- Drives a rubber track by its windows; one on each side of a slope mower. 300 a year, plus spares, since it wears.
- Track: 72 mm pitch, held by cords 10 mm under its inner face; the belt is 22 mm thick. Windows are 36 mm long and 26 mm wide, between two rows of guide lugs that start 14 mm either side of the middle.
- At 180 rpm the machine should do about 8.5 km/h.
- Hub: an 80 mm spigot, and a 172 mm flange on the outboard side with eight holes for M10 × 30 screws on a 136 mm circle. The flange is 16 mm thick, and the screws go in from outboard.
- Peak torque 900 N m, both ways.
- Runs in sand, mud and grit.

Grit wears the teeth long before load breaks them, so the material is 450 HB wear plate. A laser cuts the whole profile, and no hardening follows to distort it.

Eleven teeth move 11 × 72 = 792 mm a turn, which is 8.5 km/h at 180 rpm. The cords then run at 126 mm radius, so the rim under the belt is 116 mm.

The teeth reach 134 mm, 18 mm into the 22 mm belt. They are about 29 mm long at the rim and taper to 12, so they enter a 36 mm window freely. The 15.9 mm plate leaves 6 mm to each row of guide lugs.

If one tooth takes all 7.1 kN at mid-height, it bends at only 28 MPa.

The eight M10 threads are in the sprocket itself. Its screws come out from outboard, with no nuts to reach behind it.

The part in build123d (millimetres):

```python
"""Sprocket."""

from math import cos, dist, radians, sin
from build123d import *

T16 = 15.88
SPROCKET_R = 116
SPROCKET_TEETH = 11
TOOTH_TIP = 134
SPROCKET_PCD, SPROCKET_BOLTS = 136, 8
SPROCKET_BOSS = 80


def polar(centre, r, angle):
    return (centre[0] + r * cos(radians(angle)), centre[1] + r * sin(radians(angle)))


def ring_of(pcd, count, start=0, centre=(0, 0)):
    return [polar(centre, pcd / 2, start + 360 * k / count) for k in range(count)]


def outline(points):
    """A polygon; a third number rounds that corner."""
    with BuildSketch() as sketch:
        area = sum(a[0] * b[1] - b[0] * a[1] for a, b in zip(points, points[1:] + points[:1]))
        Polygon(*[p[:2] for p in (points if area > 0 else points[::-1])], align=None)
        for x, y, *r in points:
            if r and r[0]:
                fillet(sketch.vertices().sort_by_distance((x, y, 0))[0], r[0])
    return sketch.sketch


def plate(face, t, holes=(), windows=()):
    """A flat piece; holes are (x, y, diameter)."""
    with BuildPart() as piece:
        with BuildSketch():
            add(face)
            for x, y, d in holes:
                with Locations((x, y)):
                    Circle(d / 2, mode=Mode.SUBTRACT)
            for window in windows:
                add(window, mode=Mode.SUBTRACT)
        extrude(amount=t, dir=(0, 0, 1))
    return piece.part


def sized(spots, d):
    return [(*p, d) for p in spots]


SPROCKET_HOLES = ring_of(SPROCKET_PCD, SPROCKET_BOLTS, 22.5)

tooth = outline([(SPROCKET_R - 4, -16.5), (TOOTH_TIP, -6, 2), (TOOTH_TIP, 6, 2), (SPROCKET_R - 4, 16.5)])
with BuildSketch() as wheel:
    Circle(SPROCKET_R)
    with PolarLocations(0, SPROCKET_TEETH):
        add(tooth)
    fillet([v for v in wheel.vertices() if dist((v.X, v.Y), (0, 0)) < SPROCKET_R + 0.1], 3)

result = plate(wheel.sketch, T16, [(0, 0, SPROCKET_BOSS + 0.5), *sized(SPROCKET_HOLES, 10)])
```
